A servo motor stands on a sliding plate on a steel deck, and sliding the plate tightens its drive belt. This part is the fixed point that the plate is drawn toward. Distances are from the plate's edge, outward along the slide.

- Plate: 15 mm thick, with an M6 thread in the middle of its edge, 7.5 mm above the deck.
- Deck: two M8 threads at 26 mm, 19 mm to each side of the slide's centre line.
- A cable hole in the deck begins 40 mm to one side of the centre line.
- The plate needs at least 8 mm of travel toward the part, with a locking nut in between.
- Draw force: up to 1 kN.
- It is set with hand tools, in oil mist. Yearly need: 100.

One kilonewton is little for a steel lug, so the screws and the travel settle its size. It is a plain block of C45, 20 x 60 x 22 mm, milled from sawn bar. At a hundred a year that is simpler than a welded bracket.

Two 9 mm holes take the M8 screws into the deck. A 6.6 mm hole crosses between them, 7.5 mm up, in line with the plate's thread, so the draw screw pulls straight. The pull then tips the lug with only 1 kN x 7.5 mm = 7.5 N m.

With 20 mm of thickness centred on the deck's threads, the near face stands 16 mm from the plate. A 5.2 mm nut leaves 10.8 mm of travel. The 60 mm length ends 10 mm short of the cable hole.

The part in build123d (millimetres):

```python
"""Tensioner.

The origin is on the deck, midway between its two M8 threads and 26 mm out from the plate's edge; the plate lies toward +x.
"""

from dataclasses import dataclass
from build123d import *

UP = (0, 0, 1)
FRONT = (-1, 0, 0)
CUT = Mode.SUBTRACT
CLEARANCE = {3: 3.4, 4: 4.5, 5: 5.5, 6: 6.6, 8: 9, 10: 11, 12: 13.5, 16: 17.5, 20: 22}
COUNTERBORE = {5: 10, 6: 11, 8: 15, 10: 18, 12: 20, 16: 26}


@dataclass
class Holes:
    """A row of like holes: their mouths, the way out of the metal, and their size."""
    at: list
    out: tuple
    d: float
    depth: float
    through: bool = True
    pitch: float = 0
    reamed: bool = False
    sink: tuple = (0, 0)

    def seats(self, lift=0):
        """Where the screws' heads bear, z along the screw."""
        return [Plane(Vector(p) + Vector(self.out) * (lift - self.sink[1]), z_dir=self.out).location for p in self.at]

    def threads(self):
        return [{"male": False, "d": self.d, "pitch": self.pitch, "from": list(p), "to": list(Vector(p) - Vector(self.out) * self.depth)} for p in self.at]


def clear(m, at, out, depth, sunk=0):
    return Holes(at, out, CLEARANCE[m], depth, sink=(COUNTERBORE[m], sunk) if sunk else (0, 0))


def grid(us, vs):
    return [(u, v) for u in us for v in vs]


def both(v, middle=0):
    return (middle - v, middle + v)


def on_z(z, spots):
    return [(x, y, z) for x, y in spots]


SLIDE_T = 15
TENSIONER = (20, 60, 22)
TENSIONER_SPOTS = grid((0,), both(19))
TENSIONER_HOLES = (clear(8, on_z(TENSIONER[2], TENSIONER_SPOTS), UP, TENSIONER[2]), clear(6, [(-TENSIONER[0] / 2, 0, SLIDE_T / 2)], FRONT, TENSIONER[0]))


def block(xs, ys, zs, r=0, mode=Mode.ADD):
    """A block between limits, its upright corners rounded by r."""
    with BuildSketch(Plane.XY.offset(zs[0])) as plan:
        with Locations((sum(xs) / 2, sum(ys) / 2)):
            RectangleRounded(xs[1] - xs[0], ys[1] - ys[0], r) if r else Rectangle(xs[1] - xs[0], ys[1] - ys[0])
    extrude(plan.sketch, zs[1] - zs[0], mode=mode)


def drill(*rows):
    """Cuts rows of holes; a blind thread has its core hole three pitches deeper."""
    for row in rows:
        steps = [(row.d, row.depth), row.sink]
        if row.pitch and not row.through:
            steps.append((row.d - row.pitch, row.depth + 3 * row.pitch))
        with Locations(*(Plane(p, z_dir=row.out) for p in row.at)):
            for d, depth in steps:
                if d:
                    Cylinder(d / 2, depth, align=(Align.CENTER, Align.CENTER, Align.MAX), mode=CUT)


with BuildPart() as lug:
    block(both(TENSIONER[0] / 2), both(TENSIONER[1] / 2), (0, TENSIONER[2]), 2)
    drill(*TENSIONER_HOLES)

result = lug.part
```
